- Lower half of a toy tracked rover's body; carries up to 1 kg, indoors. 50,000 a year.
- Datum: floor midway between axles; x forward, y left, z up, mm.
- Outside: 240 long, 130 wide, belly z 15.
- Upper half: meets at z 36.5; screws from below enter its bosses at (−94, ±18, 57), (4, ±51, 65), (97, ±28, 57).
- Front axle: Ø5, x 83.5, z 36.5; flats 3.6 apart, 2.4 wide, at y ±44.
- Drives: Ø9 noses, x −83.5, z 36.5; ears at x −84.5 and −53.5, y ±31, underside z 35.3.
- Six AA cells across, centred x 32; seven contacts, 0.4 thick.
- Door: 2 thick; hooks at x 1, 32, 63; M3 screw at (32, 35.6), into a brass insert Ø4 × 5.
- Board: z 38.5; holes x 10.5 and 73.5, y ±35.5.
- Switch: z 23; holes x 34.5 and 49.5, y −42.
- Side pods: necks 7 × 1.2, x −14 and 26.
- Fog lamps: Ø2.4 pegs, y ±27 and ±44, z 28.5.
- Grille: fixed to the upper half and lifts off with it; covers the front at y ±17, down to z 25.3.
- Motor leads: two of Ø1.2 a side, gripped at (−12, ±10, 36.5).

The drives, axle, switch and board drop in from above, so the part is an open tub that ends at axle height. I mould it in ABS with a 2 mm wall; slides at the two ends form what faces forward and back.

The drive noses and the axle lie in half-round seats open at the top. Two forks, 2 mm thick with slots 3.65 wide, take the axle's flats, so it can neither turn nor slide. A lip 1.5 mm high, set in 1 mm from the outside, locates the upper half.

The battery well is a step in the floor with 1.6 mm walls. It opens downward, and rails inside it take the contacts. The four rails at its corners are 0.8 mm narrower than the others and end inside the end walls, at x −15 and 79. At full width they would poke 0.2 to 0.6 mm out through those walls and widen upward, and so catch on the mould's core by 0.2 mm. The hull screws need reach, so hollow towers carry their heads up to 2 mm below the bosses they pull on. The posts for drives and board are cored out from the belly, which keeps their walls thin and avoids sink marks.

The part in CadQuery (millimetres):

```python
"""Lower hull."""

import math
import cadquery as cq

DRAFT = 0.75
PIN_DRAFT = 0.55
RUN = 0.2
LEAD_IN = 0.4
BIG, SMALL = 2.6, 2.2  # tapping screws
PILOT = {BIG: 2.05, SMALL: 1.75}
CLEAR = {BIG: 2.9, SMALL: 2.5}
BOSS = {BIG: 5.2, SMALL: 4.4}
HEAD_ROOM, PILOT_DEPTH = 5.6, 7.4  # counterbore for a screw head; depth of a pilot hole
SEAT_D, SEAT_WALL = 8.4, 2  # hollow post that a screw head bears in
WHEELBASE = 167
AXLE_Z = 36.5
REAR_X, FRONT_X = -WHEELBASE / 2, WHEELBASE / 2
SHAFT_D = 5
SADDLE_Y = 44
SADDLE = (14, 2)
AXLE_FLATS = 3.6
HULL_HALF, HULL_WALL, BELLY_Z, SIDE_DRAFT = 65, 2, 15, 1
FLOOR_Z = BELLY_Z + HULL_WALL
DECK_LINE = [(-120.2, -5), (-120, 0), (-119.4, 8), (-117.5, 16.5), (-112.5, 23), (-104, 28), (-90, 33.5), (-71, 38.5), (-50, 42), (-25, 44), (0, 44.5),
             (25, 44.2), (50, 43), (70, 41), (87, 37.5), (99, 32.5), (108, 25), (114.5, 15.5), (118, 6), (119, 0), (119.4, -5)]
KEEL_LINE = [(119.3, 7), (119, 0), (118.2, -7), (115.5, -14), (108, -19), (96, -22), (80, -23.4), (50, -24), (0, -24), (-50, -24), (-80, -23.4), (-96, -22),
             (-108, -19), (-116, -13.5), (-119.1, -6.5), (-120, 0), (-120.3, 7)]
HULL_ROWS = [(0, 0, 0), (18, 0.3, 0.1), (33, 1.2, 0.4), (45, 2.8, 1.2), (53.5, 4.9, 3), (59.5, 7.8, 6), (63, 11.3, 9.7), (64.9, 15.5, 14), (65.8, 20, 19)]
KEEL_SHARE = 0.6  # the belly's edge is tighter than the deck's
LIP_HEIGHT, LIP_DEPTH = 1.5, 1
HULL_SCREWS = [(x, side * y, z) for x, y, z in ((-94, 18, 57), (4, 51, 65), (97, 28, 57)) for side in (1, -1)]
EXHAUST = [(22, 33), (43, 33), (47, 23), (26, 23)]
EXHAUST_X = (-110, -120)
PEG_D = 2.4
FOG_LAMP_PEGS = ((27, 28.5), (44, 28.5))
RECESS_X, RECESS_EDGE = 116.7, [(14.9, 24), (16.75, 32), (17.5, 39)]  # lets the grille lift off with the deck
POD_LUGS_X = (-14, 26)
LUG_NECK = 7
LUG_WALL = 1.2
CUP_FLOOR = 1.4
WIRE_D = 1.2
WIRE_RIB = (-12, 10, AXLE_Z)
DRIVE_Y = 35.5
NOSE_D = 9
DRIVE_EARS_X = (-1, 30)
EAR_WALL = 2.4
EAR_REACH = 4.5
CELLS = 6
CELL_PITCH = 15
WELL_X = 32
WELL_HALF = 28.6
WELL_WALL = 1.6
WELL_LENGTH, DOOR_WALL, LEDGE = CELLS * CELL_PITCH + 1.6, 2, 2
DOOR_Z = BELLY_Z + DOOR_WALL
WELL_TOP = DOOR_Z + CELL_PITCH
CELLS_X = [WELL_X + (k - (CELLS - 1) / 2) * CELL_PITCH for k in range(CELLS)]
DOOR_X, DOOR_HALF = (WELL_X - WELL_LENGTH / 2 - LEDGE, WELL_X + WELL_LENGTH / 2 + LEDGE), WELL_HALF + LEDGE
DOOR_TABS_X = (WELL_X - 31, WELL_X, WELL_X + 31)
TAB_WIDTH = 10
TAB_HEEL = -DOOR_HALF - 4.6
DOOR_SCREW_AT = (WELL_X, DOOR_HALF + 5)
DOOR_CUP_D = 9
DOOR_CUP_TOP = BELLY_Z + 4
DOOR_TONGUE = (14, 7.5)
NAIL_NOTCH = (10, 5.5, 3.2)
DOOR_SCREW_D = 3
DOOR_SCREW_NECK = (2.2, 6)
INSERT = (4, 5)
INSERT_Z = DOOR_CUP_TOP - CUP_FLOOR + DOOR_SCREW_NECK[1] - RUN + INSERT[1]
STRIP = 0.4
CONTACT_HALF = 5.5
CONTACT_Y = WELL_HALF - 0.2
TAG = (3.2, 5.5)
SWITCH_AT, SWITCH_Z, SWITCH_HOLES, SWITCH_TRAVEL, KNOB = (42, -42), 23, 15, 3, 3
MAIN_AT = (42, 0)
MAIN_Z = 38.5
MAIN_HOLES = [(x, y) for x in (-31.5, 31.5) for y in (-35.5, 35.5)]


def lean(height, angle=DRAFT):
    return abs(height) * math.tan(math.radians(angle))


def cone(at, start, end, d_start, d_end, plane="XY"):
    frame = cq.Plane.named(plane)
    base, way = frame.toWorldCoords((at[0], at[1], start)), frame.zDir * math.copysign(1, end - start)
    if d_start == d_end:
        return cq.Solid.makeCylinder(d_start / 2, abs(end - start), base, way)
    return cq.Solid.makeCone(d_start / 2, d_end / 2, abs(end - start), base, way)


def rod(at, start, end, d, plane="XY"):
    return cone(at, start, end, d, d, plane)


def boss(at, root, tip, d):
    """A round boss, d across at its tip."""
    return cone(at, root, tip, d + 2 * lean(tip - root), d)


def bore(at, mouth, floor, d):
    """A cored hole, d across at its mouth."""
    return cone(at, mouth, floor, d, d - 2 * lean(floor - mouth, PIN_DRAFT))


def lead_in(at, mouth, floor, d):
    """The chamfer at the mouth of a hole, d across, that runs toward floor."""
    return cone(at, mouth, mouth + math.copysign(LEAD_IN + 0.1, floor - mouth), d + 2 * LEAD_IN, d - 0.2)


def pin_hole(at, mouth, floor, d):
    """A straight hole with its chamfer."""
    return rod(at, mouth, floor, d).fuse(lead_in(at, mouth, floor, d))


def block(xs, ys, zs):
    return cq.Solid.makeBox(*(abs(b - a) for a, b in (xs, ys, zs)), cq.Vector(min(xs), min(ys), min(zs)))


def about(middle, size):
    return middle - size / 2, middle + size / 2


def pad(xs, ys, root, tip, true_at=None, angle=DRAFT):
    """A rib or pocket that narrows from root to tip; its sizes hold at true_at, or else at the tip."""
    level = tip if true_at is None else true_at
    width, length = abs(xs[1] - xs[0]), abs(ys[1] - ys[0])
    more, less = 2 * lean(level - root, angle), 2 * lean(tip - level, angle)
    return (
        cq.Workplane("XY", origin=(sum(xs) / 2, sum(ys) / 2, root))
        .rect(width + more, length + more)
        .workplane(offset=tip - root)
        .rect(width - less, length - less)
        .loft(ruled=True)
        .val()
    )


def slot(xs, ys, mouth, floor):
    """A drafted pocket with a chamfer round its mouth; its sizes hold at the floor."""
    way = math.copysign(1, floor - mouth)
    return pad(xs, ys, mouth, floor).fuse(pad(xs, ys, mouth, mouth + way * (LEAD_IN + 0.2), true_at=mouth + way * LEAD_IN, angle=45))


def oblong(xs, ys, zs, radius):
    """A block with its upright edges rounded."""
    return cq.Workplane(obj=block(xs, ys, zs)).edges("|Z").fillet(radius).val()


def group(shapes):
    """Several solids to be joined or cut at once."""
    return cq.Workplane().newObject(list(shapes))


def lead_rib(at, d, root, leads=1):
    """A rib across the way of leads that run along x, with a slot that pinches them."""
    (x, y, z), way = at, math.copysign(1, at[2] - root)
    floor, tip = z - way * leads * d / 2, z + way * (leads * d / 2 + 1.5)
    return pad(about(x, 1.2), about(y, d + 4), root, tip).cut(slot(about(x, 3), about(y, d - 0.1), tip, floor))


def inward(points, depth):
    """An open outline, given clockwise, moved in by depth."""
    ways = [(cq.Vector(b) - cq.Vector(a)).normalized() for a, b in zip(points, points[1:])]
    ways = [(a + b).normalized() for a, b in zip([ways[0], *ways], [*ways, ways[-1]])]
    return [(u + depth * way.y, v - depth * way.x) for (u, v), way in zip(points, ways)]


def steps(points):
    return [sum(math.dist(a, b) for a, b in zip(points[:k], points[1:k + 1])) for k in range(len(points))]


def arch(points, run):
    points = [cq.Vector(p) for p in points]
    return cq.Wire.assembleEdges([cq.Edge.makeSpline(points, parameters=run), cq.Edge.makeLine(points[-1], points[0])])


def hull_skin(upper, depth=0):
    """Half of the hull as a solid, reaching a little past the parting at the axles."""
    line, share, way = (DECK_LINE, 1, 1) if upper else (KEEL_LINE, KEEL_SHARE, -1)
    length, height = max(x for x, _ in line), max(way * h for _, h in line)
    shoulder = [(0, -depth), *inward([(y, -drop) for y, _, drop in HULL_ROWS], depth)[1:]]
    sections = []
    for k in range(1 - len(HULL_ROWS), len(HULL_ROWS)):
        (y, sunk), (_, short, drop) = shoulder[abs(k)], HULL_ROWS[abs(k)]
        outline = [(x * (1 - short / length), math.copysign(y, k), AXLE_Z + h * (1 - share * drop / height)) for x, h in inward(line, -sunk - drop)]
        sections.append(arch(outline, steps(line)))
    near, far = (-2, 60) if upper else (-5, AXLE_Z - BELLY_Z - depth)
    flanks = [(side * (HULL_HALF - depth - h * math.tan(math.radians(SIDE_DRAFT))), AXLE_Z + way * h) for side, h in ((1, near), (1, far), (-1, far), (-1, near))]
    between = cq.Workplane("YZ").workplane(offset=-150).polyline(flanks).close().extrude(300)
    return cq.Solid.makeLoft(sections).intersect(between.val()).clean().Solids()[0]


def above(z):
    return block((-200, 200), (-200, 200), (z, 250))


def below(z):
    return block((-200, 200), (-200, 200), (-50, z))


def hull_end(skin, y, z):
    """Where the hull's outside lies along x."""
    line = cq.Edge.makeLine(cq.Vector(0, y, z), cq.Vector(150, y, z))
    return max(vertex.X for vertex in line.intersect(skin).Vertices())


def peg_holes(skin, pegs):
    """Holes along x for the pegs of a pair of lamps."""
    places = {(side * y, z) for y, z in pegs for side in (1, -1)}
    return [rod(at, hull_end(skin, *at) + 3, hull_end(skin, *at) - 6, PEG_D + 0.1, "YZ") for at in sorted(places)]


def axle_notches(way):
    """Half-round seats in the side walls, open upward (1) or downward (-1)."""
    seats = [(x, d + 0.1, (side * 55, side * 70)) for x, d in ((REAR_X, NOSE_D), (FRONT_X, SHAFT_D)) for side in (1, -1)]
    return [shape for x, d, ys in seats for shape in (rod((x, AXLE_Z), *(-y for y in ys), d, "XZ"), block(about(x, d), ys, (AXLE_Z, AXLE_Z + 3 * way)))]


def lug_notches(way):
    """Seats in the side walls for the necks of the pods' lugs, open upward (1) or downward (-1)."""
    return [slot(about(x, LUG_NECK + RUN), (side * 60, side * 68), AXLE_Z + way * LIP_HEIGHT, AXLE_Z - way * LUG_WALL / 2) for x in POD_LUGS_X for side in (1, -1)]


def exhaust(side, depth=0):
    start, end = (EXHAUST_X[1] - 1, EXHAUST_X[0]) if depth else EXHAUST_X
    radius = 2.5
    return (
        cq.Workplane("YZ")
        .workplane(offset=start)
        .polyline([(side * y, z) for y, z in EXHAUST[::-side]])
        .close()
        .offset2D(-radius, "intersection")
        .offset2D(radius - depth, "arc")
        .extrude(end - start, taper=DRAFT)
        .val()
    )


def contact_places():
    """Middle x, wall side and width of each contact; the first and last are the end contacts."""
    bridges = [((a + b) / 2, 1 if k % 2 == 0 else -1, CELL_PITCH + 2 * CONTACT_HALF) for k, (a, b) in enumerate(zip(CELLS_X, CELLS_X[1:]))]
    return [(CELLS_X[0], -1, 2 * CONTACT_HALF), *bridges, (CELLS_X[-1], -1, 2 * CONTACT_HALF)]


def door_tongue(zs, grow=0):
    return oblong(about(WELL_X, DOOR_TONGUE[0] + 2 * grow), (DOOR_HALF - 12, DOOR_SCREW_AT[1] + DOOR_TONGUE[1] + grow), zs, 4 + grow)


def well_room(grow=0):
    """The battery well with the door's rebate, the pocket for its screw and the notch for a fingernail."""
    belly, (width, length, depth) = BELLY_Z + (1 if grow else -1), NAIL_NOTCH
    notch = DOOR_SCREW_AT[1] + DOOR_TONGUE[1] - 1.6
    return [pad(about(WELL_X, WELL_LENGTH + 2 * grow), about(0, 2 * (WELL_HALF + grow)), BELLY_Z + 1, WELL_TOP + grow),
            block((DOOR_X[0] - grow, DOOR_X[1] + grow), about(0, 2 * (DOOR_HALF + grow)), (belly, DOOR_Z + grow)),
            door_tongue((belly, DOOR_Z + grow), RUN + grow),
            boss(DOOR_SCREW_AT, belly, DOOR_CUP_TOP + grow, DOOR_CUP_D + 2 * (RUN + grow)),
            pad(about(WELL_X, width + 2 * grow), (notch - grow, notch + length + grow), belly, BELLY_Z + depth + grow)]


def tab_ways():
    """Windows beside the well; the door's tabs reach through them and hook over the floor."""
    return [block(about(x, TAB_WIDTH + 1), (TAB_HEEL - RUN, -DOOR_HALF), (BELLY_Z - 1, FLOOR_Z + 2.2)) for x in DOOR_TABS_X]


def insert_hole():
    """The brass insert goes in from above, so that the screw draws it onto a shoulder; under it the thread has room to run free."""
    return [pin_hole(DOOR_SCREW_AT, INSERT_Z, INSERT_Z - INSERT[1], INSERT[0]), pin_hole(DOOR_SCREW_AT, DOOR_CUP_TOP, INSERT_Z, DOOR_SCREW_D + 0.3)]


def drive_ears():
    return [(REAR_X + x, side * (DRIVE_Y - EAR_REACH)) for side in (-1, 1) for x in DRIVE_EARS_X]


def board_posts():
    return [(MAIN_AT[0] + x, MAIN_AT[1] + y) for x, y in MAIN_HOLES]


def switch_posts():
    return [(x, SWITCH_AT[1]) for x in about(SWITCH_AT[0], SWITCH_HOLES)]


def tall_posts():
    return [(at, AXLE_Z - EAR_WALL / 2) for at in drive_ears()] + [(at, MAIN_Z) for at in board_posts()]


def post_cores():
    """The tall posts are cored out from the belly."""
    return [boss(at, BELLY_Z - 1, top - PILOT_DEPTH - 1.2, 3) for at, top in tall_posts()]


def grille_recess():
    edge = RECESS_EDGE + [(-y, z) for y, z in RECESS_EDGE[::-1]]
    return cq.Workplane("YZ").workplane(offset=RECESS_X).polyline(edge).close().extrude(140 - RECESS_X)


outside = hull_skin(False)
mid_wall = hull_skin(False, HULL_WALL / 2)

hull = cq.Workplane(obj=outside.intersect(below(AXLE_Z)))
hull = hull.union(hull_skin(True, LIP_DEPTH).intersect(block((-130, 130), (-70, 70), (AXLE_Z - 0.5, AXLE_Z + LIP_HEIGHT))))
hull = hull.faces(">Z").edges().chamfer(LEAD_IN)
exhaust_floor = hull_skin(False, 0.3)
hull = hull.union(group(exhaust(side).cut(exhaust(side, 1.4).cut(exhaust_floor)) for side in (1, -1)))
hull = hull.cut(hull_skin(False, HULL_WALL))
hull = hull.union(pad((RECESS_X - 1.6, 125), about(0, 2 * (RECESS_EDGE[-1][0] + 1.6)), FLOOR_Z, AXLE_Z).intersect(mid_wall))
hull = hull.cut(grille_recess())

# Screw wells, battery well and posts
screw_room = mid_wall.fuse(above(AXLE_Z))
hull = hull.union(group(boss((x, y), BELLY_Z + 0.5, z, SEAT_D + 0.6).intersect(screw_room) for x, y, z in HULL_SCREWS))
hull = hull.union(group(well_room(WELL_WALL)))
hull = hull.union(group(boss(at, FLOOR_Z - 1, top, BOSS[BIG] + 0.4) for at, top in tall_posts()))
hull = hull.union(group(boss(at, FLOOR_Z - 1, SWITCH_Z, BOSS[SMALL]) for at in switch_posts()))
hull = hull.union(group([
    boss(DOOR_SCREW_AT, DOOR_CUP_TOP, INSERT_Z, 2 * INSERT[0]),
    pad(about(WELL_X, 1.2), (WELL_HALF + 1, DOOR_SCREW_AT[1]), DOOR_CUP_TOP, INSERT_Z - 0.5),
]))

# Forks for the idler axle, ribs across the floor and for the motors' leads
for y in (-SADDLE_Y, SADDLE_Y):
    hull = hull.union(pad(about(FRONT_X, SADDLE[0]), about(y, SADDLE[1]), FLOOR_Z - 1, AXLE_Z + SHAFT_D / 2))
    hull = hull.cut(slot(about(FRONT_X, AXLE_FLATS + 0.05), about(y, 2 * SADDLE[1]), AXLE_Z + SHAFT_D / 2, AXLE_Z - SHAFT_D / 2 - 0.05))
hull = hull.union(group(lead_rib((WIRE_RIB[0], side * WIRE_RIB[1], WIRE_RIB[2]), WIRE_D, WELL_TOP + 1, leads=2) for side in (1, -1)))
hull = hull.union(group(pad(about(x, 1.1), (-42, 42), FLOOR_Z - 1, FLOOR_Z + 1.4) for x in (-70, -44)))
hull = hull.cut(group([*well_room(), *axle_notches(1), *lug_notches(1)]))

# Cell dividers, and rails that take the contacts
hull = hull.union(group(pad(about((a + b) / 2, 1), (-16, 16), WELL_TOP + 1, WELL_TOP - 3) for a, b in zip(CELLS_X, CELLS_X[1:])))
rails = {(x + end * (width / 2 + CELL_PITCH / 2 - CONTACT_HALF), side) for x, side, width in contact_places() for end in (-1, 1)}
low, high = about(WELL_X, WELL_LENGTH + 2.4)  # the corner rails end inside the end walls, clear of the mould's core
hull = hull.union(group(
    pad([min(max(end, low), high) for end in about(x, CELL_PITCH - 2 * CONTACT_HALF + 1.6)],
        (side * (CONTACT_Y - 1.6), side * (WELL_HALF + 1)), WELL_TOP + 1, DOOR_Z + 0.5)
    for x, side in sorted(rails)
))
hull = hull.cut(group(
    pad(about(x, width), (side * (CONTACT_Y - STRIP - 0.2), side * (CONTACT_Y + 0.02)), DOOR_Z, WELL_TOP - 0.2)
    for x, side, width in contact_places()
))
hull = hull.cut(group(
    block(about(x, TAG[0] + 0.6), (-CONTACT_Y - 0.1, -CONTACT_Y + 1.1), (WELL_TOP - 1, WELL_TOP + 3))
    for x in (CELLS_X[0], CELLS_X[-1])
))

# Openings for the door's tabs and the switch
hull = hull.cut(group(tab_ways()))
switch_window = oblong(about(SWITCH_AT[0], KNOB + SWITCH_TRAVEL + 5), about(SWITCH_AT[1], KNOB + 3), (BELLY_Z - 1, FLOOR_Z + 0.5), 1.5)
hull = hull.cut(group([switch_window.cut(*[rod(at, BELLY_Z - 2, SWITCH_Z, BOSS[SMALL] + 0.6) for at in switch_posts()])]))
holes = [boss((x, y), BELLY_Z - 1, z - SEAT_WALL, HEAD_ROOM + 0.4) for x, y, z in HULL_SCREWS]
holes += [rod((x, y), z - SEAT_WALL - 1, z + 1, CLEAR[BIG]) for x, y, z in HULL_SCREWS]
holes += [bore(at, top, top - PILOT_DEPTH, PILOT[BIG]) for at, top in tall_posts()] + post_cores()
holes += [bore(at, SWITCH_Z, FLOOR_Z - 1, PILOT[SMALL]) for at in switch_posts()] + insert_hole()
hull = hull.cut(group(holes + peg_holes(outside, FOG_LAMP_PEGS)))

result = hull
```
